This is the beam of a robot's main arm, between the driven hub and the far pivot 760 mm away. Datum: the hub's axis. The beam lies flat on the hub plate, whose tongue is 90 mm wide and reaches out to 135 mm; screw heads on that face reach 42 mm along the arm. At the far end a bearing eye offers a flat floor 29 mm short of the pivot, in a slot that we cut to suit any beam up to 50 mm thick. Peak torque at the hub is 1,029 N m, in the plane of the swing. At the end of its swing a soft buffer, 50 mm across, meets the beam's edge 109 mm from the axis, and the peak torque presses it there with 9.4 kN. A second link comes within 75 mm of the beam's centreline. The arm holds its own weight, so keep it light. It is painted, and we make 360 a year.

Nearly all the load bends the arm in one plane, so a rectangular tube set on edge uses its steel best. I take 76.2 x 38.1 x 4.76 mm mild steel: weldable, from stock, and needing only a saw.

Its section modulus is about 17,000 mm³, so the peak torque gives 1,029,000 / 17,000 = 60 MPa, which leaves room for the welds. The edge reaches 38 mm from the centreline, half of what the second link allows. The wall also has to take the buffer: 9.4 kN on the narrow side bends it to roughly 100 MPa.

The tube is 679 mm long. It starts 52 mm from the hub's axis, 10 mm beyond the screw heads, so it laps the tongue by 83 mm for long welds. It ends on the eye's floor. Both cuts are square and there are no holes. The eye's floor closes the far end; the end at the hub stays open.

CAD program (FreeCAD, mm):

```python
"""Drive tube.

x runs along the arm from the tube's end at the hub, 52 mm from the hub's axis; z is parallel to that axis.
"""

import FreeCAD as App
import Part
from FreeCAD import Vector

LINK = 760
DRIVE_W, DRIVE_T, DRIVE_WALL, DRIVE_START = 76.2, 38.1, 4.76, 52
MAIN_SEAT = 29
DRIVE_TUBE_L = LINK - DRIVE_START - MAIN_SEAT
DRIVE_R = DRIVE_WALL + 1


def rounded_bar(width, thickness, radius):
    bar = Part.makeBox(DRIVE_TUBE_L, width, thickness, Vector(0, -width / 2, -thickness / 2))
    corners = [e for e in bar.Edges if abs(e.CenterOfMass.x - DRIVE_TUBE_L / 2) < 0.01
               and e.BoundBox.XLength > DRIVE_TUBE_L / 2]
    return bar.makeFillet(radius, corners)


outside = rounded_bar(DRIVE_W, DRIVE_T, DRIVE_R)
inside = rounded_bar(DRIVE_W - 2 * DRIVE_WALL, DRIVE_T - 2 * DRIVE_WALL, DRIVE_R - DRIVE_WALL)

result = outside.cut(inside)
Part.show(result)
```
